A rover's half has two timber sides whose inner faces stand 205 mm either side of the centre line, and this member ties them together and carries what hangs between. All its neighbours bolt on with M5 along one line across the body: side cleats on top at ±167.7 and ±180.7 mm, with a switch shelf under one pair, and from below slide brackets at ±119 and ±132, rails of the wheel drive at ±87 and 0, battery-tray hangers at ±66 and a cable clip at −42. When people lift the rover by its sides, up to 100 N comes up at each end while the weight hangs at the ±87 rails. Two a year are needed, for dry, sandy service.

Everything bolts to one flat face in one row, so a stock aluminium channel, 45 × 12 × 2 mm in 6063-T6, needs only sawing and drilling in a jig. I lay the web down and the flanges up. The rails and brackets then bear on a flat face, and the bolt heads sit between the flanges.

The lift comes in at the side board, 205 − 87 = 118 mm outside a rail bolt, and gives 100 N × 118 mm = 11.8 N m there. With the hole taken out, the section modulus is about 146 mm³, so the stress is 81 MPa, under half the alloy's yield of about 170.

The length is 408 mm, which leaves 1 mm to each side board so that the cleats, and not the saw cut, set the width. The fourteen holes are all 5.5 mm: one drill, and a little play to square up the frame.

The part in build123d (millimetres):

```python
"""Cross channel A."""

from types import SimpleNamespace
from build123d import *

SHEET = 2  # most brackets; every inside bend radius is one thickness
CLEAR = {3: 3.4, 4: 4.5, 5: 5.5}  # clearance holes by screw size
BOARD_Z, BOARD_HIGH = 78, 300
TRIM, PLY, FRAME = 6, 4, 12
TRIM_WIDE = 21
HEEL_R = 100
FRAME_Z = 226
CHANNEL = (45, 12, 2)
RAIL_Y = 99
MOTOR_RAIL_Y = 12
RAIL_GAUGE = 12
BRACKET_BOLTS = (14, 27)
BRACKET_PAIR = 11
CLEAT_LEG = 41
SLIDE_THICK = 12.7
SLIDE_Y = 146
STOP_Y = -20
STOP_LANE = 18
LOOP_X = 122
LOOP_HANGER_Y = 20
LOOP_BOLTS = (14, 30)
AXLE_X = 435
HANGER_BOLTS = (-75, 25)
ARM_Y = 75
ARM_GAUGE = 13
TRAY_HANGER_Y = 66
A = SimpleNamespace(name="A", way=-1, edge=86, width=227, heel=0, channel=287, bar=448, waist=90, waist_z=204, clip=-42, flank=213, leads=(1, 1, -1),
                    tops=[(325, 351, 24, 1), (466, 347, 30, 1), (616, 250, 52, 1), (684, 94, 62, -1)])
B = SimpleNamespace(name="B", way=1, edge=134, width=193, heel=HEEL_R, channel=322, bar=228, tie=442, waist=112, waist_z=FRAME_Z, clip=42, flank=403, leads=(1, 1),
                    tops=[(233, 358, -2, -1), (427, 353, 31, 1), (596, 272, 48, -1), (683, 105, 54, -1)])
for _half in (A, B):
    _half.body, _half.inside = f"half {_half.name}", _half.width - TRIM - PLY - FRAME
A.grip, B.grip = SLIDE_Y, SLIDE_Y + SLIDE_THICK + SHEET  # outer face of the slide brackets
A.slide_on, B.slide_on = (A.waist, A.channel, A.bar), (B.waist, B.channel)
A.tie = A.bar  # the outer member that the drive hangs from
A.cleats, B.cleats = (A.channel, A.bar), (B.bar, B.channel, B.tie)  # the members that carry the boards
A.battens = [(A.channel, TRIM_WIDE, 0, BOARD_HIGH), (A.bar, TRIM_WIDE, FRAME_Z - BOARD_Z, BOARD_HIGH), (A.channel + 30, 60, BOARD_HIGH - 33, BOARD_HIGH)]
B.battens = [(B.bar, TRIM_WIDE, 0, BOARD_HIGH), (B.channel, TRIM_WIDE, 0, FRAME_Z + CLEAT_LEG + 6 - BOARD_Z), (B.tie, TRIM_WIDE, FRAME_Z - BOARD_Z, BOARD_HIGH)]
CLEAT_BOLTS = [B.inside - B.grip + k for k in BRACKET_BOLTS]
for _half in (A, B):
    _half.rail_holes = {x - _half.channel for x in (_half.channel, _half.tie, _half.bar, *(AXLE_X + u for u in HANGER_BOLTS))}
SIDES = (-1, 1)


def corners(x, y):
    return [(i * x, j * y) for i in SIDES for j in SIDES]


def mirrored(ys, xs=(0,)):
    return [(x, k * y) for k in SIDES for y in ys for x in xs]


def slide_bolts(half, x):
    """Bolts of the slide brackets under the cross member at x."""
    if x == half.waist:
        return mirrored([half.grip - BRACKET_BOLTS[0]], (-BRACKET_PAIR, BRACKET_PAIR))
    return mirrored([half.grip - k for k in BRACKET_BOLTS]) if x in half.slide_on else []


def cleat_bolts(half):
    return mirrored([half.inside - k for k in CLEAT_BOLTS])


RAIL_BOLTS = mirrored([RAIL_Y - RAIL_GAUGE]) + [(0, MOTOR_RAIL_Y - RAIL_GAUGE)]
TRAY_BOLTS = mirrored([TRAY_HANGER_Y])
ARM_BOLTS = mirrored([ARM_Y + ARM_GAUGE], (-10, 10))
STOP_BAR_BOLTS = [(x, STOP_Y + y) for x, y in corners(10, STOP_LANE)]
LOOP_HANGER_BOLTS = [(LOOP_X - B.waist, LOOP_HANGER_Y + y) for y in LOOP_BOLTS]
PEG_HOLES = [((0, STOP_Y), 8.5), ((0, STOP_Y + STOP_LANE), 12.5)]  # place and size: for the buffer's screw and the waist lock


def rail_bolts(half, x):
    if x in (half.channel, half.tie):
        return RAIL_BOLTS
    return RAIL_BOLTS[:2] if half is B else []


def member_holes(half, x):
    """Its M5 holes."""
    spots = slide_bolts(half, x) + rail_bolts(half, x)
    if x in half.cleats:
        spots += cleat_bolts(half)
    if x in (half.channel, half.tie):
        spots += [(0, half.clip)]
    if x == half.waist:
        spots += STOP_BAR_BOLTS + ARM_BOLTS if half is A else LOOP_HANGER_BOLTS
    if half is A and x != A.bar:
        spots += TRAY_BOLTS
    return sorted({(round(u, 2), round(v, 2)) for u, v in spots})


def large_holes(half, x):
    return PEG_HOLES if half is B and x == B.waist else []


def member_length(half, x):
    return 2 * int((half.grip if x == half.waist else half.inside) - 1)


half = A
x = A.channel

wide, high, wall = CHANNEL
with BuildPart() as channel:
    with BuildSketch(Plane.XZ):
        Rectangle(wide, high, align=(Align.CENTER, Align.MIN))
        with Locations((0, wall)):
            Rectangle(wide - 2 * wall, high, align=(Align.CENTER, Align.MIN), mode=Mode.SUBTRACT)
    extrude(amount=member_length(half, x) / 2, both=True)
    with Locations(*member_holes(half, x)):
        Hole(CLEAR[5] / 2)
    for at, d in large_holes(half, x):
        with Locations(at):
            Hole(d / 2)

result = channel.part
```
